The felt bag of a pool robot needs a rim by which an owner puts it on the bottom lid and pulls it off, by hand and without tools. Dirty water must not slip out under the hem.

Datum: centre of the lid, height from its floor.
- Lid wall: outer face at x ±122, y ±100, 16 mm high, leaning inward by 0.6°; 3.2 mm thick at the foot, its corners rounded to a radius of 1.5 mm.
- In each long side of that wall, two pockets at x ±80, 27 mm long, 1.7 deep and 3.7 high.
- Felt: 1 mm thick, sewn to this part, its hem ending 4.5 mm above the floor.
- With the lid in the robot, the chassis stands at y ±106.2 and the latch housings at x ±129.5. The lid's guides let it shift in the chassis by 0.7 mm either way.

The rim must not come loose in the robot, even with 1 kg of debris and the robot on a wall. Chlorinated water. 10,000 a year.

Polypropylene bends often without cracking and stands chlorine, so one moulded frame can be seal, grip and catch.

It is a 16 mm high band round the lid's wall, 2.5 mm thick at the foot. That is too thick for routine sewing, so its top 5 mm are stepped in from outside to 1 mm, which a needle pierces without stitch holes. At the hem's end only 0.74 mm is left between band and wall, so the 1 mm felt is pinched all round. Sharp inner corners would leave 1.65 mm at the wall's rounded ones, and dirty water could slip out. The band's are therefore rounded to a radius of 2.2 mm, which leaves 0.74 mm there too. Toward the top the gap opens to nearly 1 mm, which lets the frame slide on easily.

Four barbs, 24 mm long and 2 mm deep, snap into the wall's pockets below the hem. To free them, the owner pulls the long sides outward.

A 2 mm flange round the foot stiffens the band and reaches to 0.7 mm from the chassis. That is less than the barbs' depth, but the lid's own play of 0.7 mm can widen the gap on one side to 1.4 mm. Barbs 1.6 mm deep, which would suit pockets of 1.7 mm, would reach 1.56 mm into the leaning wall and then hold by only 0.16 mm, which moulding tolerances on the lid and on a chassis 212 mm wide inside can use up. At 2 mm the barbs reach 1.96 mm into it, and 0.56 mm still holds. The lid's designer is asked to deepen the four pockets from 1.7 to 2.1 mm, which leaves 1.1 mm of the lid's wall behind them. This must be done before the frame is made: in pockets of 1.7 mm the barbs would strike the floor and hold the band 0.3 mm off. That would leave 1.04 mm for the 1 mm felt, which would not be pinched there.

CAD program (CadQuery, mm):

```python
"""Bag frame. The lid's floor is at z = 19. The hem is sewn inside its thin top, and is pinched on the lid's wall all round. Off the robot, its long sides are pulled outward to free the barbs;
in the robot, chassis and latch pockets stand closer behind it than the barbs are deep."""

import math
import cadquery as cq

WALL = 3
DRAFT, PIN_DRAFT = 1, 0.6
BELLY_Z = 16
DECK_Z = 90
END_IN = 105.5
LID_PLAY = 0.7
HEM_X = 122
HEM_Y = 100
HEM_R = 1.5
HEM_Z = 35
FRAME_T, FRAME_FLANGE, HEM_SQUEEZE = 2.4, 2, 0.25  # the bag's frame, and how far it presses the felt on the wall's foot
SEAM_T, SEAM_HIGH = 1, 5  # the frame's thin top, which a needle pierces
BARB_X, BARB_LONG, BARB_Z, BARB_DEEP = 80, 24, 22.5, 2  # the lid's pockets must be 2.1 deep
LATCH_X = 150
LATCH_RIB = (8, 19, 2.4)
FINGER_ROOM = 16
BAG_T = 1


def slope(degrees):
    return math.tan(math.radians(degrees))


def slab(half_x, half_y, r, z0, z1, draft=0):
    """A rounded rectangle at z0 that narrows by its draft toward z1."""
    outline = cq.Sketch().rect(2 * half_x, 2 * half_y).vertices().fillet(r).reset()
    return cq.Workplane("XY", origin=(0, 0, z0)).placeSketch(outline).extrude(z1 - z0, taper=draft)


LID_TOP = BELLY_Z + WALL
SILL_Z = LID_TOP + 0.1  # the chassis' lower edge: suction draws the lid tight on it
ROOM_Y = END_IN + (DECK_Z - SILL_Z) * slope(PIN_DRAFT) - LID_PLAY  # how far the lid's guides and the bag's frame reach
BAG_X, BAG_Y, BAG_R = (wall + BAG_T - HEM_SQUEEZE for wall in (HEM_X, HEM_Y, HEM_R))  # the felt's outside, and its radius at the wall's corners

tip, out_x = HEM_Y - BARB_DEEP, LATCH_X - FINGER_ROOM - LATCH_RIB[2] / 2 - WALL - LID_PLAY
barb = [(BAG_Y + 1, SILL_Z), (BAG_Y + 1, BARB_Z), (tip, BARB_Z), (tip, BARB_Z - 0.6), (HEM_Y, SILL_Z)]
frame = (
    slab(BAG_X + FRAME_T, BAG_Y + FRAME_T, BAG_R + FRAME_T, SILL_Z, HEM_Z - SEAM_HIGH, PIN_DRAFT)
    .union(slab(out_x, ROOM_Y, 2 * FRAME_T, SILL_Z, SILL_Z + FRAME_FLANGE, DRAFT))
    .union(slab(BAG_X + SEAM_T, BAG_Y + SEAM_T, BAG_R + SEAM_T, HEM_Z - SEAM_HIGH, HEM_Z, PIN_DRAFT))
    .cut(slab(BAG_X - 0.1, BAG_Y - 0.1, BAG_R - 0.1, SILL_Z, HEM_Z, -PIN_DRAFT))
)
for x in (BARB_X, -BARB_X):
    hook = cq.Workplane("YZ", origin=(x - BARB_LONG / 2, 0, 0)).polyline(barb).close().extrude(BARB_LONG)
    frame = frame.union(hook).union(hook.mirror("XZ"))

result = frame
```
